In a pool cleaning robot, dirty water rises through a collar in the hull floor into a lift-out basket, and this part must close the joint between them each time the basket is dropped in. The collar is a rounded rectangle, 168.5 × 20.5 mm inside at its top edge, where its inside corners have a radius of 5.2 mm, with a wall 2.4 mm thick and 8.5 mm high; measured from that edge, the basket's funnel is 180 × 32 mm inside at the same level and narrows to 173.6 × 25.6 mm at 8.4 mm above, its corners concentric with the collar's. The space outside the joint is under up to 0.05 bar of suction, the water is chlorinated and up to 35 °C, the part must stay on the collar when the basket is lifted, and 20,000 are needed a year.

The joint has to seal without any force from the user, so a soft lip does the work and the pump helps it. EPDM stands chlorinated water, and a closed press mould forms the whole loop in one piece.

The foot is a channel 2.2 mm wide and 5 mm deep. The collar wall is 2.4 mm, so the rubber grips it with about 0.2 mm of squeeze and needs no glue. Both legs and the web over the edge are 1.3 mm thick.

Above the web stands a lip 1 mm thick, reaching 7 mm over the collar's edge. Its outside measures 175.7 × 27.7 mm. Near the lip's top the funnel is about 1 mm narrower than that, so it bends the lip in by 0.5 mm a side. The higher pressure inside then pushes the lip outward onto the funnel. The opening through the seal stays 166 × 18 mm.

The part in build123d (millimetres):

```python
"""Intake seal. A channel that grips the collar's edge. The basket's funnel bends its lip in, and the pump's suction presses that shut.

z points up from the pool floor: the collar's top edge lies at z = 36, and the collar's middle at x = 0, y = 83."""

import math
from build123d import *

INTAKE_X = 84
INTAKE_Y = (73, 93)
COLLAR_Z = 36
GASKET_Z = (31, 43)


def tan(angle):
    return math.tan(math.radians(angle))


def polar(r, angle):
    return r * math.cos(math.radians(angle)), r * math.sin(math.radians(angle))


def path(*points):
    """A closed outline of lines; a pair of points in a list is an arc through the first to the second."""
    edges, here = [], points[0]
    for p in (*points[1:], points[0]):
        end = p[1] if isinstance(p, list) else p
        if math.dist(here, end) > 1e-7:
            edges.append(Edge.make_three_point_arc(here, *p) if isinstance(p, list) else Edge.make_line(here, end))
        here = end
    return Wire(edges)


def oblong(x0, x1, y0, y1, r, d=0):
    """A rectangle with round corners, grown by d."""
    points = []
    for k, (x, y) in enumerate(((x1 - r, y1 - r), (x0 + r, y1 - r), (x0 + r, y0 + r), (x1 - r, y0 + r))):
        a, b, c = [(x + u, y + v) for u, v in (polar(r + d, 90 * k + t) for t in (0, 45, 90))]
        points += [a, [b, c]]
    return path(*points)


def taper(low, z0, high, z1):
    """The solid between two like outlines at two heights; straight edges give flat faces."""
    low, high = Pos(0, 0, z0) * low, Pos(0, 0, z1) * high
    flat = lambda a, b: Face(Wire.make_polygon([a @ 0, a @ 1, b @ 1, b @ 0]))
    walls = [flat(a, b) if a.geom_type == GeomType.LINE else Shell.make_loft([Wire([a]), Wire([b])], ruled=True).face() for a, b in zip(low.edges(), high.edges())]
    return Solid(Shell([Face(low), *walls, Face(high)]))


def pad(x0, x1, y0, y1, r, z0, z1, draft=0, d=0):
    """A block with round corners, as given at z0, that narrows toward z1."""
    return taper(oblong(x0, x1, y0, y1, r, d), z0, oblong(x0, x1, y0, y1, r, d - abs(z1 - z0) * tan(draft)), z1)


def intake(d, z0, z1, draft):
    return pad(-INTAKE_X, INTAKE_X, *INTAKE_Y, 5, z0, z1, draft, d)


foot, top = GASKET_Z
with BuildPart() as seal:
    add(intake(3.85, foot, top, 0))
    add([intake(-0.95, foot - 1, top, 0), intake(2.85, COLLAR_Z + 1.3, top + 1, 0), intake(2.55, foot - 1, COLLAR_Z, 0) - intake(0.35, foot - 2, top, 0)], mode=Mode.SUBTRACT)

result = seal.part
```
